After a power cut, a user must open a centrifuge's lid lock by pushing a 4 mm hex key through the right side wall into the end of the lock motor's shaft, which cannot be seen from outside. Measured inwards from the wall's outer face, the steel wall is 4 mm thick with a 10.1 mm hole, and the motor's end, 7 mm across with the hex socket in its middle, lies on the same axis at 126 mm; wiring runs close by. The lock is lowered into place from above once this guide is fitted, a standard plug for 8 mm bores closes the outer end, and 800 guides are needed a year.

The key has to find a small socket 126 mm inside the machine without touching wires on the way. A plain tube does both, and stock tube only needs sawing to length. Mild steel can be welded into the wall and coated with it.

I choose 10 x 1 mm tube. It fits the 10.1 mm hole, and its 8 mm bore takes the plug. A 4 mm hex key measures 4.6 mm over its corners, so its tip arrives within about (8 - 4.6) / 2 = 1.7 mm of the axis and lands on the motor's 7 mm end, where it is easily felt into the socket.

The length is 122 mm. This leaves 4 mm before the motor, so that the lock can pass on its way down.

The tube stands 118 mm out from the wall. If a hand leans on the key with 20 N, the bending stress at the wall is 20 x 118 / 58 = 41 MPa, far below the yield of 235 MPa.

CAD program (FreeCAD, mm):

```python
"""Release tube. Guides a hex key from the side wall to the lock motor's shaft."""

import FreeCAD as App
import Part
from FreeCAD import Vector

RELEASE_L = 122

outer = Part.makeCylinder(5, RELEASE_L)
bore = Part.makeCylinder(4, RELEASE_L)

result = outer.cut(bore)
Part.show(result)
```
